This shell blends a pool cleaner's round water outlet into its domed body; 100,000 are needed a year, for sun and chlorinated water, and it carries only bumps and a jet of under 2 N. From the body's centre and the floor, the jet runs level along y at height 115 mm, and the outlet's face has its middle at y = 131 and leans back 17°, with a 1.8 mm thick front ring of 62.8 × 65.3 mm lying on the shell's mouth. A duct collar 58.1 mm across at the mouth slides in from the front, and the foot drops into a recess in the dome, 1.6 mm deep, 73.2 mm wide and reaching from y = 75 to 145. Inside the recess the dome is open, in a window 61.9 mm wide from y = 84.8 to 136.3.

The shape has to go from a round mouth to a foot that follows a curved dome. A moulding does that in one piece, in ASA because it lies in the sun. It is drawn along the jet, so the bore needs no slide; with 1° of draft it is 58.4 mm at the mouth and clears the collar by 0.3 mm in diameter.

At the mouth the wall is about 2.2 mm, enough for the front ring to cover. Because the face leans and the dome falls away, the barrel and its flare together run back 44 mm at the top, and the barrel has almost no length at the bottom. The flare then meets the dome's skin all round.

Left solid, the root of the flare would be about 6 mm thick at the top, nearly three times the wall at the mouth, and would leave sink marks on the outside and slow the moulding. So it is hollowed from the rear, along the jet, which needs no slide either. The first 5 mm of the bore behind the mouth stay whole for the collar, and behind them the wall is about 2 to 3.5 mm. Only low down at each side, where the collar's seat is in the way, does about 4 mm remain, and that may still sink a little. Kept within the dome's window, the hollow would leave about 4 mm at the sides too. It therefore runs up to 1.5 mm past the window's edge, and the foot keeps a band about 4 mm wide at its narrowest to be glued by.

The foot is 1.54 mm thick in the 1.6 mm recess. That leaves 0.06 mm for adhesive and brings the two skins level, with a 0.2 mm gap at the edge.

The part in CadQuery (millimetres):

```python
"""Nozzle. The barrel runs back from the mouth and flares out into a rebate in the dome; drawn in place at +y."""

import cadquery as cq
from math import asin, atan2, cos, radians, sin, sqrt, tan

DRAFT = 1.0
HALF_WIDTH, STRETCH, SEAM_Z, ARCH = 142.5, 13.5, 65.3, 24.5  # the seam is longer along y, and arches over the wheels
SKIRT = 14.9
SKIRT_LEAN = 1
WELL_R = 58
WELL_TOP = 163.4
CROWN_R, CROWN_SLOPE, RIM_FILLET, RIM_SLOPE_END, RIM_SLOPE_SIDE = 106.5, 19.5, 14, 9, 19
JET_Z, FACE_Y, FACE_TILT, FACE_R, BORE_R = 115, 131, 17, 31.4, 29.1
FAIRING = [(0, 75.2, 29), (13, 78.4, 27.5), (24.7, 85.9, 24), (33, 99, 19), (36.4, 113, 14),
           (34.2, 123.4, 10), (26.4, 133, 6.5), (14.2, 141.4, 2), (0, 144.8, -0.8)]  # its foot x, y; how far behind the mouth the curve's middle control point lies there
FAIRING_Y = 112
FAIRING_FLARE = 1.4
REBATE = 1.6
BOND_LINE = 0.06
BEZEL_T = 1.8
HOLLOW_FROM, HOLLOW_R, HOLLOW_END = 5, 28.7, 0.7  # the root's hollow starts this far behind the mouth, inside the bore, and spreads to this part of the flare's curve
HOLLOW_IN, HOLLOW_BACK, HOLLOW_DROP = 2.2, 1, 0.7  # there it lies under the flare by this much toward the jet, to the rear and down
TALL = 1 / cos(radians(FACE_TILT))  # the face cuts the round barrel in an ellipse


def rim(angle, inward=0.0, up=0.0):
    """Radius and height of the seam at this angle from +x."""
    t = radians(angle)
    return HALF_WIDTH + STRETCH * sin(t) ** 4 - inward, SEAM_Z + ARCH * cos(t) ** 4 + up


def level(angle, inward, z):
    return rim(angle, inward)[0], z


def around(angle, r, z):
    return cq.Vector(r * cos(radians(angle)), r * sin(radians(angle)), z)


def steps(first, last, count):
    return [first + (last - first) * k / count for k in range(count + 1)]


def hoop(spot):
    """The closed line through spot(angle) = (radius, z), in two halves."""
    at = lambda angle: around(angle, *spot(angle))
    return cq.Wire.assembleEdges([
        cq.Edge.makeSpline([at(a) for a in steps(start, start + 180, 12)],
                           tangents=[(at(a + 0.5) - at(a - 0.5)) * 15 for a in (start, start + 180)],
                           parameters=list(range(13)), scale=False)
        for start in (0, 180)])


def sides(wires, ruled=False):
    """The loft's faces without its flat ends."""
    return [f for f in cq.Solid.makeLoft(wires, ruled).Faces() if f.geomType() != "PLANE"]


def closed(faces):
    """The solid inside these faces."""
    return cq.Solid.makeSolid(cq.Shell.makeShell(faces))


def crown(angle, depth, start, short):
    """The dome's section at a depth under its skin: an arc from the radius start, a fillet, and the rim's slope, ended short of its edge."""
    t, leaning = radians(angle), lambda a: cq.Vector(sin(a), cos(a))
    bow, slope = CROWN_R + STRETCH * sin(t) ** 4, radians(RIM_SLOPE_END * sin(t) ** 2 + RIM_SLOPE_SIDE * cos(t) ** 2)
    centre, edge = cq.Vector(WELL_R, WELL_TOP) - leaning(radians(CROWN_SLOPE)) * bow, cq.Vector(*rim(angle, SKIRT_LEAN, SKIRT))
    inward, reach = cq.Vector(-cos(slope), sin(slope)), edge + leaning(slope) * RIM_FILLET - centre
    run = -reach.dot(inward) - sqrt(reach.dot(inward) ** 2 - reach.Length ** 2 + (bow + RIM_FILLET) ** 2)
    reach = reach + inward * run
    turn = atan2(reach.x, reach.y)
    arc = [centre + leaning(a) * (bow - depth) for a in steps(asin((start - centre.x) / (bow - depth)), turn, 6)]
    hollow = [arc[-1]] + [centre + reach - leaning(a) * (RIM_FILLET + depth) for a in steps(turn, slope, 4)[1:]]
    return [[(p.x, p.y) for p in run] for run in (arc, hollow, [hollow[-1], edge - leaning(slope) * depth + inward * short])]


def under_crown(depth):
    """All that lies under the dome's skin by at least this depth."""
    arc, hollow, slope = [[hoop(lambda a: crown(a, depth, WELL_R, 3)[i][k]) for k in range(count)]
                          for i, count in enumerate((7, 5, 2))]
    top, foot = hoop(lambda a: (50, 165)), hoop(lambda a: level(a, 4, 50))
    return closed([cq.Face.makeFromWires(top), *sides([top, arc[0]], ruled=True), *sides(arc), *sides(hollow),
                   *sides(slope, ruled=True), *sides([foot, slope[-1]], ruled=True), cq.Face.makeFromWires(foot)])


def loop(points):
    return cq.Wire.assembleEdges([cq.Edge.makeSpline(points, periodic=True, parameters=list(range(len(points) + 1)))])


def between(first, last):
    """The ruled face from one loop to another."""
    return cq.Face.makeRuledSurface(first.Edges()[0], last.Edges()[0])


# The fairing's rows all round from its top, with one more between each two.
rows = [cq.Vector(*row) for row in FAIRING + [(-x, *rest) for x, *rest in FAIRING[-2:0:-1]]]
fairing_rows = [row for k in range(-len(rows), 0)
                for row in (rows[k], ((rows[k] + rows[k + 1]) * 9 - rows[(k - 1) % len(rows)] - rows[k + 2]) * (1 / 16))]

# Where the nozzle's fairing lands on the dome's skin.
dome = under_crown(0)
fairing_feet = []
for row in fairing_rows:
    upright = cq.Edge.makeLine(cq.Vector(row.x, row.y, 60), cq.Vector(row.x, row.y, 200))
    fairing_feet.append(cq.Vector(row.x, row.y, max(v.Z for v in upright.intersect(dome).Vertices())))


def fairing_plan(z):
    """The fairing's outline carried to the height z, with draft."""
    arms = [cq.Vector(p.x, p.y - FAIRING_Y) for p in fairing_feet]
    return loop([cq.Vector(0, FAIRING_Y, z) + arm + arm.normalized() * ((z - p.z) * tan(radians(DRAFT)))
                 for arm, p in zip(arms, fairing_feet)])


mouths, bends = [], []
for k, row in enumerate(fairing_rows):
    t = radians(90 - k * 90 / (len(FAIRING) - 1))
    mouths.append(cq.Vector(FACE_R * cos(t), FACE_Y - BEZEL_T * TALL - FACE_R * sin(t) * tan(radians(FACE_TILT)), JET_Z + FACE_R * sin(t)))
    bends.append(mouths[-1] + cq.Vector(FAIRING_FLARE * cos(t), -row.z, FAIRING_FLARE * sin(t)))
flare = [loop([m * (1 - s) ** 2 + b * (2 * s * (1 - s)) + f * s ** 2 for m, b, f in zip(mouths, bends, fairing_feet)])
         for s in steps(0, 1, 8)]
root = fairing_plan(SEAM_Z)
starts, spreads, backs = [], [], []  # the hollow's outlines: behind the collar's seat, at its widest under the flare, and out to the rear along the jet
for m, b, f in zip(mouths, bends, fairing_feet):
    s, out = HOLLOW_END, cq.Vector(m.x, 0, m.z - JET_Z).normalized()
    starts.append(cq.Vector(0, m.y - HOLLOW_FROM, JET_Z) + out * HOLLOW_R)
    spread = m * (1 - s) ** 2 + b * (2 * s * (1 - s)) + f * s ** 2 - out * HOLLOW_IN - cq.Vector(0, HOLLOW_BACK, HOLLOW_DROP)
    spreads.append(cq.Vector(spread.x, min(spread.y, starts[-1].y - 1.5), spread.z))  # low down, the collar's seat holds it back
    backs.append(cq.Vector(spread.x, FAIRING[0][1], spread.z) + out * ((spreads[-1].y - FAIRING[0][1]) * tan(radians(DRAFT))))
hollow = [loop(points) for points in (starts, spreads, backs)]

body = closed([cq.Face.makeFromWires(flare[0]), *sides(flare), between(flare[-1], root), cq.Face.makeFromWires(root)])
bore = (
    cq.Workplane("XZ", origin=(0, FACE_Y + 12, JET_Z))
    .circle(BORE_R + 0.35)
    .extrude(FACE_Y + 12 - FAIRING[0][1], taper=DRAFT)
)
root_hollow = closed([cq.Face.makeFromWires(hollow[0]), between(hollow[0], hollow[1]),
                      between(hollow[1], hollow[2]), cq.Face.makeFromWires(hollow[2])])
nozzle = (
    cq.Workplane(obj=body)
    .cut(cq.Workplane(obj=under_crown(REBATE - BOND_LINE)))
    .cut(bore)
    .cut(cq.Workplane(obj=root_hollow))
)

result = nozzle
```
